Body of a rear disc brake caliper: it holds fluid at 100 bar (150 proof) behind the piston and pulls the outer pad inboard. Salt spray; 100,000 yearly.

Datum: piston axis, y outboard, z away from the wheel's axis (z -128).

- Piston 42.8, rear end at y -21. Seal 48.6 outside, 41.8 inside, 2.8 wide. Boot bead 57 outside, 2.9 wide.
- Disc 300 x 12, between y 52 and 76 as pads wear; outer pad's back at y 80.
- Guide pins: M8 bolts at x ±75, z 16.5; pin faces at y 2.5.
- Parking shaft 15: bush 17 x 12, O-ring 15 x 2, back-up ring 1.2, thrust bearing 28 x 3 on y -52 (12 kN).
- Pushrod: three 13.6 lobes, 13 off axis, y -39 to -32. Snap ring SB 34 at y -29.
- Cable bracket: 23.2 hole at y -63, M6 at x 11, z -20; a 22-bore seal behind it.
- Hose and bleed ports M10 x 1; up is 57° from z towards -x.

At 100 bar the piston pushes with 14.4 kN, and the same force tries to open the bridge between cylinder and fingers. Ductile iron carries it in two ribs. The bridge's roots keep their cast 7 mm radius, since machining a sharper corner there would raise the stress where it is highest.

The body is sand cast round one core, machined from the rear, the mouth and the ports, and zinc plated. A gap of about 51 mm between the fingers lets the boring tools in.

The bore is 42.9 mm, with 6.5 mm of wall along the barrel. Its groove squeezes the piston seal by 15%, and a chamfer ahead lets the seal flex and draw the piston back.

Three 14 mm keyways are drilled for the lobes. One lies under the bleed port and vents the chamber behind. The 3 mm inlet drilling slants 18° to open ahead of a lobe. A 23 mm spigot locates the bracket.

The part in build123d (millimetres):

```python
"""Housing."""

from functools import cache
from math import copysign, cos, radians, sin, tan
from build123d import *

WHEEL_Z = -128  # of a 300 x 12 disc between two 16 mm pads
STOCK = 2  # on the machined faces of the castings
THIRDS = (0, 120, 240)
MOUTH_Y, FINGER_Y, REAR_Y, SPIGOT_Y = 30, 80, -63, -71
BARREL_R, COLLAR_R, NECK_R, SPIGOT_D = 28, 31.5, 21, 23
THROAT_Z, THROAT_R, FINGER_GAP = -67, 98.5, 51  # arch over the pads, and the boring tools' way in
FINGER_PAD_R, BRIDGE_ROOT_R = 94, 7  # both roots of the bridge stay as cast: the fingers' faces are machined short of them
WINDOW_X, WINDOW_END_Y, DECK_Z, VALLEY_Z, SHOULDER_Z, SEAM_X, SEAM_Z = 23.9, 83, 32.5, 27.5, 14, 54.8, 17
PIN_X, PIN_Z, EAR_R = 75, 16.5, 10.5
PINS = (-PIN_X, PIN_X)
BRIDGE_SECTION = [(35, -17, 5), (41, 0, 30), (47, 10, 20), (54, 15, 3.5), (53.5, 24.5, 4), (46.5, 29, 2.5), (43.5, 60)]
BRIDGE_CROWN = [(-20, -60), (-20, 22, 8), (-9, 32, 14), (-3, 47.5, 7), (20, 50.5, 60), (64, 50.5, 60), (102, 45, 8), (97, 15, 60), (88, -25), (88, -60)]
EAR_PLAN = [(20, -16.5, 10), (48, -10, 30), (95, -10), (95, 2.3)]
SADDLE_SECTION, SADDLE_END_Y = [(-18, 10), (-12, 27.5, 6), (3, 31.5, 40), (22, 26.5, 8), (26, 8)], -47.5
CLAMP_PAD, CLAMP_PAD_Z = [(-19.5, -23, 2), (-6, -23, 2), (-6, -6, 2), (-19.5, -6, 2)], -25
RIB_FLAT, RIB_FLAT_AT = [(-6, -12, 2), (8, -12, 3), (8, 12, 3), (-7, 12, 2)], Pos(34, 9, 46.2) * Rot(7, 10, 0)  # on each rib, for the fixture
REAR_BOSS_AT, REAR_BOSS_R, REAR_BOSS_Y, BOSS_ROOT_Y = (-5, 15), 10, -59, -38
EAR_SEAT_Y, EAR_FACE_Y, EAR_HOLE_D, EAR_SPOT_D = -11.5, 2.5, 9, 24
SCREW_AT, BRACKET_PAD_AT, LOWER_PAD_AT = (11, -20), (12, 22), (-9.5, -18)
SCREW_D = 6
SCREW_PITCH = 1
SCREW_TAP_L = 11
SCREW_DRILL_L = 14
BORE_D, BORE_END_Y, CHAMBER_D, FLOOR_Y = 42.9, -26, 34, -52
RECESS_D, RECESS_Y, BEAD_D, BEAD_W = 54, 18, 56.4, 2.6  # takes the piston boot and its bead
GROOVE_D, GROOVE_Y, GROOVE_W, ROLLBACK = 48.6, 10.5, 4, 0.5  # takes the piston seal
BLEED_AT = -57  # degrees from +Z; on the car this side is uppermost
KEYWAY_D, KEYWAY_R, KEYWAY_Y = 14, 13, -40  # for the pushrod's lobes; the one under the bleed port also vents the ramp's chamber
KEYWAYS = [(KEYWAY_R * sin(radians(BLEED_AT + a)), KEYWAY_R * cos(radians(BLEED_AT + a))) for a in THIRDS]
CLIP_D, CLIP_Y, CLIP_W = 35, -29, 1.3  # groove for a snap ring SB 34
GLAND_D, GLAND_L, LAND_D, LAND_Y = 18.2, 4, 15.2, -58.5  # an O-ring 15 x 2, squeezed 19%, and a back-up ring that shuts the gap at the land
LEAD_IN = 0.5
GLAND_ANGLE = 30
BUSH_D = 17
PORT_D, PORT_PITCH = 10, 1  # M10 x 1, for the bleed screw and the hose's banjo bolt
BLEED_PORT = Pos(0, -19.5, 0) * Rot(0, 0, 12) * Rot(0, BLEED_AT, 0)
BLEED_FACE, BLEED_SEAT, BLEED_TAP_L, BLEED_HOLE_D, BLEED_HOLE_END = 42.5, 25.5, 12, 3, 18
BLEED_BOSS = [(0, 15), (14.5, 15), (10.8, BLEED_FACE, 2), (0, BLEED_FACE)]
INLET_PORT = Pos(0, -35, 0) * Rot(0, 55, 0)
INLET_FACE, INLET_TAP_L, INLET_DRILL_L, INLET_HOLE_D, INLET_HOLE_L, INLET_SLANT = 43, 13, 16, 3, 18, 18
INLET_HOLE = Pos(0, 0, INLET_FACE - INLET_DRILL_L / 2) * Rot(INLET_SLANT, 0, 0)  # slants through the port, and opens ahead of the pushrod's lobe
INLET_BOSS, INLET_LUG, INLET_LUG_H = [(12, -13, 6), (12, 24, 3)], 12, 7
BOSS_Y = 36


def outline(*corners):
    with BuildSketch() as face:
        Polygon(*[c[:2] for c in corners], align=None)
        for x, y, radius in (c for c in corners if len(c) == 3):
            fillet(face.vertices().sort_by_distance((x, y, 0))[0], radius)
    return face.sketch


def both(half):
    """Corners on +X, followed by their mirror images."""
    return [*half, *[(-x, *rest) for x, *rest in reversed(half) if x]]


def prism(plane, corners, start, end, draft=0):
    with BuildPart() as part:
        with BuildSketch(plane.offset(start)):
            add(outline(*corners))
        extrude(amount=end - start, taper=draft)
    return part.part


def along_y(corners, start, end):
    return prism(Plane.XZ, corners, -end, -start)


def turned(corners, plane=Plane.XZ, axis=Axis.Z, arc=360):
    with BuildPart() as part:
        with BuildSketch(plane):
            add(outline(*corners))
        revolve(axis=axis, revolution_arc=arc)
    return part.part


def about_y(corners, x=0, z=0):
    return Pos(x, 0, z) * turned(corners, Plane.XY, Axis.Y)


def steps(*rows):
    """The profile of a stepped shaft or bore, from rows (diameter, from, to)."""
    return [(0, rows[0][1]), *[(d / 2, z) for d, *ends in rows for z in ends], (0, rows[-1][2])]


def point(d, angle=118):
    """The length of a drill's point."""
    return d / 2 / tan(radians(angle / 2))


def drilled(d, mouth, end, angle=118):
    return [(0, mouth), (d / 2, mouth), (d / 2, end), (0, end + copysign(point(d, angle), end - mouth))]


def tapped(d, pitch, mouth, tap_end, end):
    return [(0, mouth), (d / 2, mouth), (d / 2, tap_end), *drilled(d - pitch, tap_end, end)[1:]]


def creases(part):
    """The edges at which faces meet at an angle."""
    normals = {}
    for face in part.faces():
        for edge in face.edges():
            normals.setdefault(edge, []).append(face.normal_at(edge @ 0.5))
    return ShapeList(e for e, n in normals.items() if len(n) == 2 and n[0].get_angle(n[1]) > 3)


def about_throat(corners):
    return about_y(corners, 0, THROAT_Z)


def cast_throat():
    """The room for the pads and the disc."""
    face, root = FINGER_Y - STOCK, FINGER_Y + 0.5
    return about_throat([(0, MOUTH_Y), *[(THROAT_R, y, BRIDGE_ROOT_R) for y in (MOUTH_Y, root)], (FINGER_PAD_R - 4, root, 3), (FINGER_PAD_R - 8, face), (0, face)])


def bridge():
    """Two ribs on a deck, round the window, and the fingers that press the outer pad."""
    with BuildPart() as valley:
        add(prism(Plane.XY, both([(WINDOW_X, -30), (WINDOW_X, 50)]), 20, 60, -2))
        add(prism(Plane.YZ, [(-40, VALLEY_Z), (5, VALLEY_Z, 15), (15, DECK_Z, 15), (60, DECK_Z), (60, 70), (-40, 70)], -40, 40), mode=Mode.INTERSECT)
        fillet(creases(valley.part).filter_by(lambda e: e.center().Z < DECK_Z + 0.5 and -30 < e.center().Y < 50), 9)
    window = prism(Plane.XY, both([(WINDOW_X, MOUTH_Y, 9), (WINDOW_X, WINDOW_END_Y, 17)]), 20, 60, -2)
    underside = prism(Plane.YZ, [(-30, -30), (-30, 25), (-6, 25), (-6, SHOULDER_Z), (50, SHOULDER_Z), (50, -30)], -60, 60)
    flat = RIB_FLAT_AT * prism(Plane.XY, RIB_FLAT, 0, -5, -20)
    gap = along_y(both([(FINGER_GAP / 2 + 1, -30), (FINGER_GAP / 2 - 0.3, 32, 23)]), 60, 110)
    with BuildPart() as part:
        add(along_y(both(BRIDGE_SECTION), -25, 110))
        add(turned(BRIDGE_CROWN, Plane.YZ, Axis((0, 0, WHEEL_Z), (0, 1, 0))), mode=Mode.INTERSECT)
        fillet(creases(part.part), 3)
        add([valley.part, window], mode=Mode.SUBTRACT)
        fillet(creases(part.part).filter_by(lambda e: e.center().Z > 42 or e.center().Y < -3), 2)
        add([along_y([(side * (SEAM_X - 2), SEAM_Z - 2), (side * SEAM_X, SEAM_Z - 0.6), (side * SEAM_X, SEAM_Z + 0.6), (side * (SEAM_X - 2), SEAM_Z + 2)], 0, 92)
             for side in (-1, 1)])  # the ground-off seam between core and mould
        add([flat, flat.mirror(Plane.YZ)])
        add(underside, mode=Mode.SUBTRACT)
        add([cast_throat(), gap], mode=Mode.SUBTRACT)
    return part.part


def ears():
    with BuildPart() as part:
        with BuildSketch(Plane.XZ):
            with Locations((0, PIN_Z)):
                SlotCenterToCenter(2 * PIN_X, 2 * EAR_R)
        extrude(amount=25, both=True)
        add(prism(Plane.XY, both(EAR_PLAN), 0, 30, 2), mode=Mode.INTERSECT)
        fillet(creases(part.part), 2)
        add([about_y(steps((2 * EAR_R - 1, EAR_FACE_Y + STOCK, EAR_SEAT_Y - STOCK)), x, PIN_Z) for x in PINS])
    return part.part


def saddle():
    """The raised back of the barrel."""
    with BuildPart() as part:
        add(along_y(SADDLE_SECTION, -60, 20))
        add(prism(Plane.YZ, [(SADDLE_END_Y, 0), (SADDLE_END_Y + 1, 40), (30, 40), (30, 0)], -40, 40), mode=Mode.INTERSECT)
        fillet(part.faces().sort_by(Axis.Y)[0].edges().filter_by(lambda e: e.center().Z > 11), 2.5)
    return part.part


def inlet_boss():
    """Its lug keeps the hose's banjo from turning."""
    with BuildPart() as part:
        add(prism(Plane.XY, both(INLET_BOSS), 10, INLET_FACE + STOCK, 1))
        fillet(part.faces().sort_by(Axis.Z)[-1].edges(), 2.2)
        add(prism(Plane.XY, both([(10.5, INLET_LUG + 0.5, 2), (10.5, 23, 2)]), INLET_FACE - 3, INLET_FACE + INLET_LUG_H, 2))
        fillet(part.faces().sort_by(Axis.Z)[-1].edges(), 1.5)
    return part.part


@cache
def housing_casting():
    rear, spigot = REAR_Y - STOCK, SPIGOT_Y - STOCK
    rear_boss = about_y([(0, BOSS_ROOT_Y), (REAR_BOSS_R, BOSS_ROOT_Y), (REAR_BOSS_R, REAR_BOSS_Y, 2), (0, REAR_BOSS_Y)], *REAR_BOSS_AT)
    with BuildPart() as part:
        add(about_y([(0, MOUTH_Y), (COLLAR_R, MOUTH_Y), (COLLAR_R, 15, 12), (BARREL_R, 8, 12), (BARREL_R, -42, 14), (NECK_R, -55, 3),
                     (NECK_R, rear), (SPIGOT_D / 2 + STOCK, rear), (SPIGOT_D / 2 + STOCK, spigot), (0, spigot)]))
        for boss, blend in ((ears(), 4), (BLEED_PORT * turned(BLEED_BOSS), 5), (INLET_PORT * inlet_boss(), 2), (rear_boss, 2)):
            before = part.part
            add(boss)
            fillet(new_edges(before, boss, combined=part.part), blend)
        for x, z in (SCREW_AT, BRACKET_PAD_AT, LOWER_PAD_AT):  # the bracket's three seats
            add(along_y([(x - 7.5, 0), (x + 7.5, 0), (x + 6.8, z + copysign(7, z), 6.5), (x - 6.8, z + copysign(7, z), 6.5)], rear, BOSS_ROOT_Y))
        add(prism(Plane.XY.offset(CLAMP_PAD_Z), CLAMP_PAD, 0, 15, -2))
        add([saddle(), bridge()])  # their roots meet the barrel without blends
    return part.part


lip = GROOVE_Y + GROOVE_W  # the chamfer ahead of the seal lets it flex, and draw the piston back
lead_in = FLOOR_Y - LEAD_IN / tan(radians(GLAND_ANGLE))
throat = about_throat(steps((2 * FINGER_PAD_R, BOSS_Y, FINGER_Y)))
bore = [about_y(steps((RECESS_D, MOUTH_Y + 1, RECESS_Y + BEAD_W), (BEAD_D, RECESS_Y + BEAD_W, RECESS_Y), (BORE_D, RECESS_Y, BORE_END_Y), (CHAMBER_D, BORE_END_Y, FLOOR_Y),
                      (GLAND_D, FLOOR_Y, FLOOR_Y - GLAND_L), (LAND_D, FLOOR_Y - GLAND_L, LAND_Y), (BUSH_D, LAND_Y, SPIGOT_Y - 5))),
        about_y([(0, GROOVE_Y), (GROOVE_D / 2, GROOVE_Y), (GROOVE_D / 2, lip), (BORE_D / 2 + ROLLBACK, lip), (BORE_D / 2 - 1, lip + ROLLBACK + 1), (0, lip + ROLLBACK + 1)]),
        about_y(steps((CLIP_D, CLIP_Y, CLIP_Y + CLIP_W))),
        about_y([(0, FLOOR_Y), (GLAND_D / 2 + LEAD_IN, FLOOR_Y), (GLAND_D / 2, lead_in), (0, lead_in)]),
        *[about_y(drilled(KEYWAY_D, 0, KEYWAY_Y, 140), x, z) for x, z in KEYWAYS]]
rear = [about_y([(SPIGOT_D / 2, REAR_Y), (40, REAR_Y), (40, -80), (0, -80), (0, SPIGOT_Y), (SPIGOT_D / 2, SPIGOT_Y)]),
        about_y(tapped(SCREW_D, SCREW_PITCH, REAR_Y - 1, REAR_Y + SCREW_TAP_L, REAR_Y + SCREW_DRILL_L), *SCREW_AT)]
seats = [about_y(steps((EAR_SPOT_D, -20, EAR_SEAT_Y), (EAR_HOLE_D, EAR_SEAT_Y, EAR_FACE_Y), (EAR_SPOT_D, EAR_FACE_Y, 10)), x, PIN_Z) for x in PINS]
bleed = [turned(tapped(PORT_D, PORT_PITCH, BLEED_FACE + 1, BLEED_FACE - BLEED_TAP_L, BLEED_SEAT + point(PORT_D - PORT_PITCH - BLEED_HOLE_D))),
         turned(steps((BLEED_HOLE_D, BLEED_HOLE_END, BLEED_FACE)))]
inlet = [turned(tapped(PORT_D, PORT_PITCH, INLET_FACE + 1, INLET_FACE - INLET_TAP_L, INLET_FACE - INLET_DRILL_L)),
         INLET_HOLE * turned(steps((INLET_HOLE_D, -INLET_HOLE_L, 0))),
         prism(Plane.XY, both([(20, -16), (20, INLET_LUG)]), INLET_FACE, INLET_FACE + 10)]
with BuildPart() as part:
    add(housing_casting())
    add([throat, *bore, *rear, *seats, *[BLEED_PORT * cut for cut in bleed], *[INLET_PORT * cut for cut in inlet]], mode=Mode.SUBTRACT)

result = part.part
```
